This part links a carburettor's slide to its throttle cable, which runs parallel to the slide's motion but 27.5 mm lower. Datum: the cross pin in the slide, on the rod's axis.

- Slide: 2.5 mm cross pin; the socket, 6.5 mm wide, ends 6.5 mm beyond it.
- Guide: two bushes in a row, 6.0 mm bore, 20 mm in all. Their outer end lies 24 mm from the datum with the throttle wide open and 64 mm with it shut.
- Idle screw's lug: sits on the straight part from 72 to 78 mm.
- Cable tab: centred 93 mm from the datum. It takes the part in a slot 6.0 mm wide, whose floor is 8 mm above the cable.

The cable pushes and pulls with up to 44 N. Lug and tab are stainless and must never work loose. Vibration, petrol vapour. 200 needed yearly.

A single bent rod reaches down to the cable's tab with no joint to wear. Bright 304 stainless suits it: the drawn surface can run in the bushes as it is, and lug and tab can be welded on.

The diameter is 5.9 mm, for 0.1 mm of play in the bushes. At 44 N the offset bends it with 1,210 N mm, which over a section modulus of 20.2 mm³ is 60 MPa.

The straight part is 99 mm long to the corner, 6 mm of it beyond the cross pin. One bend of 11 mm radius turns it down. The bend starts 82 mm from the pin, so lug and guide both stay on straight rod. The leg ends 19.5 mm below the axis, on the floor of the tab's slot.

The cross hole is 2.6 mm, loose on the 2.5 mm pin, so the slide can settle on its seat without bending the rod. A 0.5 mm chamfer leads the inner end through the bushes.

The part in OpenSCAD (millimetres):

```openscad
// Throttle rod. From its inner end along -X, then down.

$fn = 96;
eps = 0.01;

THROAT_D = 40;
CAVITY_X0 = -63;
LEAD_IN = 0.5;
OPENING = 34.5;
NOTCH_X = THROAT_D - OPENING;
ROD_PIN_HOLE = 2.6;
ROD_D = 5.9;
ROD_IN = 20;  // from the slide's rear end
ROD_PIN_AT = 14;
ROD_X = NOTCH_X + CAVITY_X0 + ROD_IN;  // the rod's inner end
ARM_X = -136.5;
ROD_BEND_R = 11;
ROD_LEG = 19.5;

run = ROD_X - ARM_X;

// The straight run along -X, with a lead-in at its inner end.
module straight(length) {
    rotate([0, -90, 0])
        rotate_extrude()
            polygon([
                [0, 0],
                [ROD_D / 2 - LEAD_IN, 0],
                [ROD_D / 2, LEAD_IN],
                [ROD_D / 2, length],
                [0, length]
            ]);
}

// A quarter bend about the origin, from +Z round to -X.
module bend() {
    rotate([90, 0, 0])
        rotate([0, 0, 90])
            rotate_extrude(angle = 90)
                translate([ROD_BEND_R, 0])
                    circle(d = ROD_D);
}

module rod() {
    difference() {
        union() {
            straight(run - ROD_BEND_R + eps);
            translate([ROD_BEND_R - run, 0, -ROD_BEND_R])
                bend();
            translate([-run, 0, -ROD_LEG])
                cylinder(d = ROD_D, h = ROD_LEG - ROD_BEND_R + eps);
        }
        translate([ROD_PIN_AT - ROD_IN, 0, 0])
            rotate([90, 0, 0])
                cylinder(d = ROD_PIN_HOLE, h = 2 * ROD_D, center = true);
    }
}

rod();
```
